A 20 kg bench vacuum pump needs one part to hold its motor and its pump core in line. 3,000 a year.

Datum: shaft axis and pump-side face; x across, y up, mm.
- Motor, 7 kg and 216 long: flange 79 behind the datum face, 70 spigot, four M6 on an 85 circle at 45°.
- Core, 8 kg: 40 spigot, four M6 on a 54 circle at 45°, inside an O-ring of 65 inside diameter.
- Oil tank, open toward this part: M6 at x ±57, y 78 and −59; hold its 1.5 gasket at 1.2.
- Rails below y −73: M6 from below at x ±50, 8.5 and 70.5 behind the face.
- Handle on y 84: M6 from below at x ±50, 55 behind the face; carries 210 N.
- The 48 mm coupling is tightened from the side.
- Width: 160 at most.

Motor and core must share one axis, so both registers, 70 and 40 mm, are bored in line in a single part. It is sand cast in A356: 3,000 a year of a boxy shape does not need a die.

A window 63 mm wide and 108 mm high runs through from side to side and gives access to the coupling. It leaves a 10 mm wall for the motor and a 6 mm wall for the core, faced to 8.4 and 4.4 mm where screw heads and washers land. The motor's moment, taken at mid-length, is 7 kg x 9.81 x 0.108 m = 7.4 Nm.

Left open, the window would let a hand reach the coupling, which turns at 1400 rpm only 39 mm inside the bracket's sides. Each side therefore has two M4 threads, 8 mm deep, at y 71.5 and −56.5, 37.5 behind the face, for a 1 mm steel cover 75 mm wide and 140 mm high, centred on them and taken off only to tighten the coupling. The core's wall is set back 5 mm beside the window, and the slot that this leaves under the cover's edge is too narrow for a finger. The two covers, each with two 4.5 mm holes 128 mm apart and two M4 x 8 screws, are asked of the pump's designer; the pump must not run without them.

The core's wall also closes the oil tank. Every hole through it therefore lies inside the core's O-ring.

The lower bar is 26.5 mm thick, so the rail threads, drilled 17 mm deep, stay blind. Four pads 1.2 mm high stop the tank's lugs, so the gasket's squeeze does not depend on how hard the screws are tightened.

The model, in OpenSCAD:

```openscad
// Bracket.

$fn = 96;
eps = 0.01;

TOP = 84; // outline of bracket and tank flange
BASE = -73;
HALF = 63;
PITCH = 1; // M6
TANK_TAP = [13, 17];
BASE_TAP = [14, 17];
CLEAR = 6.6; // M6

function polar(r, angles) = [for (a = angles) [r * cos(a), r * sin(a)]];

RAIL_Y = 50;
BOLTS_X = [-70.5, -8.5];
BRACKET_L = 79;
MOTOR_WALL = 8.4;
PUMP_WALL = 4.4;
WINDOW_W = 63;
WINDOW_H = 108;
WINDOW_R = 10;
WINDOW_AT = [7.5, -37.5];
MOTOR_SPIGOT = 70; // IEC 60072 frame 71 B14
MOTOR_SCREWS = polar(42.5, [45, 135, 225, 315]);
MOTOR_SEAT = 98; // faced for the screw heads
CORE_SEAT = 68;
SEAT_W = 12;
CORE_SPIGOT = 40;
CORE_SCREWS = polar(27, [45, 135, 225, 315]);
HANDLE_X = -55;
HANDLE_SPAN = 100;
STEP_R = 5; // the pump wall is set back beside the window
STEP_L = 16;
STOP_PAD = 11; // the tank's lugs land on four pads, which set the squeeze of its gasket
BASE_BOLTS = [for (side = [-1, 1], x = BOLTS_X) [side * RAIL_Y, x]];
HANDLE_SCREWS = [for (side = [-1, 1]) [side * HANDLE_SPAN / 2, HANDLE_X]];
CEILING = WINDOW_AT[0] + WINDOW_H / 2;
COVER_TAP = [8, 11];
COVER_PITCH = 0.7; // M4
COVER_SCREWS = [for (side = [-1, 1]) [WINDOW_AT[0] + side * 64, WINDOW_AT[1]]]; // a cover on each side guards the coupling
RIM_HALF = 58;
TANK_SCREWS = [for (x = [-57, 57], y = [78, -59]) [x, y]];
GASKET_T = 1.5;
SQUEEZED = 0.8;
TANK_X = GASKET_T * SQUEEZED;

// Places [x, z] on a face that looks up from the shaft.
module over(y, places) {
    for (p = places) translate([p[0], y, p[1]]) rotate([-90, 0, 0]) children();
}

// Places [x, z] on a face that looks down from the shaft.
module below(y, places) {
    for (p = places) translate([p[0], y, p[1]]) rotate([90, 0, 0]) children();
}

// Places [y, z] on both sides, x from the shaft.
module beside(x, places) {
    for (side = [-1, 1], p = places) translate([side * x, p[0], p[1]]) rotate([0, side * 90, 0]) children();
}

module on(z, places) {
    for (p = places) translate([p[0], p[1], z]) children();
}

module under(z, places) {
    for (p = places) translate([p[0], p[1], z]) rotate([180, 0, 0]) children();
}

module bore(d, depth) {
    translate([0, 0, -depth]) cylinder(d = d, h = depth + eps);
}

module tapped(d, tap, pitch = PITCH) {
    bore(d, tap[0]);
    bore(d - pitch, tap[1]);
}

// Through hole with a 45 degree chamfer at its mouth.
module spigot(d, wall, chamfer = 0.5) {
    bore(d, wall + eps);
    translate([0, 0, -chamfer])
        cylinder(r1 = d / 2, r2 = d / 2 + chamfer + eps, h = chamfer + eps);
}

module window(reach) {
    rotate([90, 0, 90])
        linear_extrude(2 * reach, center = true)
            translate(WINDOW_AT)
                offset(r = WINDOW_R)
                    square([WINDOW_H - 2 * WINDOW_R, WINDOW_W - 2 * WINDOW_R], center = true);
}

module step_slot() {
    translate([0, 0, -STEP_L])
        linear_extrude(STEP_L + eps)
            hull()
                for (side = [-1, 1])
                    translate([0, side * ((WINDOW_H - 2) / 2 - STEP_R)]) circle(r = STEP_R);
}

module bracket() {
    difference() {
        union() {
            translate([-HALF, BASE, -BRACKET_L]) cube([2 * HALF, TOP - BASE, BRACKET_L]);
            on(-eps, TANK_SCREWS) cylinder(d = STOP_PAD, h = TANK_X + eps);
        }
        window(HALF + eps);
        on(0, [for (side = [-1, 1]) [side * (RIM_HALF + STEP_R), WINDOW_AT[0]]]) step_slot();

        // seats for the screw heads, inside the window
        translate([0, 0, MOTOR_WALL - BRACKET_L]) cylinder(d = MOTOR_SEAT, h = SEAT_W);
        translate([0, 0, -PUMP_WALL - SEAT_W]) cylinder(d = CORE_SEAT, h = SEAT_W);

        under(-BRACKET_L, [[0, 0]]) spigot(MOTOR_SPIGOT, MOTOR_WALL);
        under(-BRACKET_L, MOTOR_SCREWS) bore(CLEAR, MOTOR_WALL + eps);
        spigot(CORE_SPIGOT, PUMP_WALL);
        on(0, CORE_SCREWS) bore(CLEAR, PUMP_WALL + eps);

        on(TANK_X, TANK_SCREWS) tapped(6, TANK_TAP);
        over(TOP, HANDLE_SCREWS) bore(CLEAR, TOP - CEILING + eps);
        below(BASE, BASE_BOLTS) tapped(6, BASE_TAP);
        beside(HALF, COVER_SCREWS) tapped(4, COVER_TAP, COVER_PITCH);
    }
}

bracket();
```
